- Houses the electronics of a powered prosthesis behind the wearer's shank. 3 a year.
- Datum: a shelf plate's top face z = 0, its middle y = 0; the mounting face is x = 0 and the box extends toward −x.
- Bracket: 17 mm wide, M4 screws at z = 16 and −45 reaching 6 mm in.
- Two boards, 94 × 50 × 1.6 mm, M3 holes at 86 × 42 mm, 20 mm apart. The second carries parts 9.5 mm high.
- Supply leads come at y = 28 to 32, z = 4, with a plug 15.5 × 8 mm.
- Other leads come at y = 21, z = −19, through a split grommet for a 19 mm hole in a 2.5 mm wall.
- A rocker switch, 15 × 10.5 mm, within hand's reach from above; it snaps into a 1.5 mm panel.
- Removable cover for service.
- Width at most 120 mm. Nothing below z = −90, where the shoe swings.
- Load: 150 N from a hand.

Three boxes a year do not pay for a mould, so it is printed in PETG. It lies on its mounting wall with the board bosses standing up; only the switch's opening needs support.

The box is 106 mm wide and 117 mm high, with 3 mm walls. The mounting wall is 2.5 mm, to suit the grommet. In depth, wall, bosses, boards and spacing add up to 2.5 + 8.5 + 1.6 + 20 + 1.6 = 34.2 mm. The cover's inner face at 45.5 mm leaves 11.3 mm for the second board's parts, and the whole is 50 mm deep.

A hand's load enters at the two bracket screws. Ribs 12 mm wide cross there and thicken the wall to 7 mm, which also holds the M4 inserts.

The open side has two grooves for a sliding lid, and a post for the lid's one screw. A 17 × 9.5 mm window passes the supply plug. The top wall is thinned to 1.5 mm round the switch.

The drain is a 5 mm hole through the mounting wall, centred 5 mm above the box's underside. The floor is at 3 mm and the boards begin at 5 mm, so with a drain whose lower edge is at 7.5 mm, water can stand 2.5 mm up the live boards before it runs out. This one's lower edge is at 2.5 mm, below floor and boards, and cuts a gutter 0.5 mm deep into the floor. A 3 mm hole would be easier to place beside the rib, but surface tension can hold water back in it.

The part in FreeCAD (millimetres):

```python
"""Controller box. Open toward -x, where the lid slides down in two grooves; the wall at x = 0 lies on the bracket.
Here z = 0 is the box's underside, 86 below the shelf plate's top face."""

import FreeCAD as App
import Part
from FreeCAD import Vector

INSERT_L = 6
HOUSING_Z, HOUSING_H = 121, 96
PLATE_T = 3
STRAP_SCREWS = (16, -45)  # above and below the top plate's upper face
POWER_LEAD_Y = (28.2, 32.4)
LEAD_WINDOW = (17, 9.5)
LEAD_WINDOW_Z = 225.5
GREY_L, GREY_W, GREY_H, GREY_Z = 50, 106, 117, 134
GREY_WALL, GREY_BACK, GREY_R = 3, 2.5, 1
LID_T = 3
LID_LIP = 1.5
LID_SCREW_AT = (-46, 110)  # y, and height in the box
INSERT_HOLE, BOSS_D = {3: 4, 4: 5}, 9
RIB_W = 12
GREY_RIB_T = 7
SWITCH_AT, SWITCH_BEZEL, SWITCH_BODY = (-27, -6), (10.5, 15, 1.5), (8.5, 13, 10)
BOARD_Z = 30
BOARD_HOLES = (86, 42)
BOARD_BOSS_H = 8.5
GROMMET_HOLE = 19
GROMMET_AT = (21, 67)  # motor and sensor leads: y, and height in the box
SMALL_HOLES = ((-9, 5, 5), (*LID_SCREW_AT, 2.5))  # drain, cut 0.5 into the floor, and behind the lid's post: y, height, diameter
PLATE_Z = HOUSING_Z + HOUSING_H
DECK_Z = PLATE_Z + PLATE_T
LEAD_SLOT_Y = sum(POWER_LEAD_Y) / 2
LID_X = -GREY_L + LID_LIP + LID_T


def corners(x, y):
    return [(i * x / 2, j * y / 2) for i, j in ((1, 1), (-1, 1), (-1, -1), (1, -1))]


BOARD_SCREWS = corners(*BOARD_HOLES)


def lid_section(play):
    """Across the lid or its groove: the long edges are bevelled, so that the lips print without support."""
    half = GREY_W / 2 - GREY_WALL + LID_LIP - play
    side = [(0, half), (LID_LIP - LID_T, half), (-LID_T, half - LID_LIP)]
    return side + [(x, -y) for x, y in side[::-1]]


def block(length, width, height, x, y, z):
    """Box that reaches from x toward -x, centred on y, with its underside at z."""
    return Part.makeBox(length, width, height, Vector(x - length, y - width / 2, z))


def rounded_block(length, width, height, x, y, z, radius):
    """The same, with its edges along x rounded."""
    shape = block(length, width, height, x, y, z)
    edges = [e for e in shape.Edges if e.BoundBox.XLength > length / 2]
    return shape.makeFillet(radius, edges)


def rod(d, length, x, y, z):
    """Cylinder that reaches from x toward -x."""
    return Part.makeCylinder(d / 2, length, Vector(x, y, z), Vector(-1, 0, 0))


straps = [(0, DECK_Z + z - GREY_Z) for z in STRAP_SCREWS]
bosses = [(y, BOARD_Z + z) for y, z in BOARD_SCREWS]
boss_l = GREY_BACK + BOARD_BOSS_H

box = rounded_block(GREY_L, GREY_W, GREY_H, 0, 0, 0, GREY_R)
box = box.cut(block(GREY_L, GREY_W - 2 * GREY_WALL, GREY_H - 2 * GREY_WALL, -GREY_BACK, 0, GREY_WALL))

points = [Vector(LID_X + x, y, GREY_WALL) for x, y in lid_section(0)]
groove = Part.Face(Part.makePolygon(points + points[:1])).extrude(Vector(0, 0, GREY_H))
box = box.cut(groove)
box = box.cut(block(GREY_L, GREY_W - 2 * GREY_WALL, GREY_H, LID_X, 0, GREY_WALL))

# ribs that cross at the box screws
added = [block(GREY_RIB_T, RIB_W, GREY_H, 0, 0, 0)]
added += [block(GREY_RIB_T, GREY_W, RIB_W, 0, y, z - RIB_W / 2) for y, z in straps]
# bosses for the boards
added += [rod(BOSS_D, boss_l, 0, y, z) for y, z in bosses]
# post for the lid's screw
added.append(block(-LID_X, BOSS_D, BOSS_D, 0, LID_SCREW_AT[0], LID_SCREW_AT[1] - BOSS_D / 2))
box = box.multiFuse(added).removeSplitter()

# M3 inserts
insert_l = INSERT_L + 1.5
for places, height in ((bosses, boss_l), ([LID_SCREW_AT], -LID_X)):
    for y, z in places:
        box = box.cut(rod(INSERT_HOLE[3], insert_l, insert_l - height, y, z))

for places, d in ((straps, INSERT_HOLE[4]), ([GROMMET_AT], GROMMET_HOLE), *(([(y, z)], d) for y, z, d in SMALL_HOLES)):
    for y, z in places:
        box = box.cut(rod(d, boss_l, 0, y, z))
box = box.cut(rounded_block(boss_l, *LEAD_WINDOW, 0, LEAD_SLOT_Y, LEAD_WINDOW_Z - GREY_Z - LEAD_WINDOW[1] / 2, 2))

for length, width, depth in (
    (SWITCH_BEZEL[0] + 0.4, SWITCH_BEZEL[1] + 0.4, SWITCH_BEZEL[2]),
    (SWITCH_BODY[0] + 0.3, SWITCH_BODY[1] + 0.3, GREY_WALL),
):
    box = box.cut(block(length, width, depth, SWITCH_AT[0] + length / 2, SWITCH_AT[1], GREY_H - depth))

result = box.removeSplitter()
Part.show(result)
```
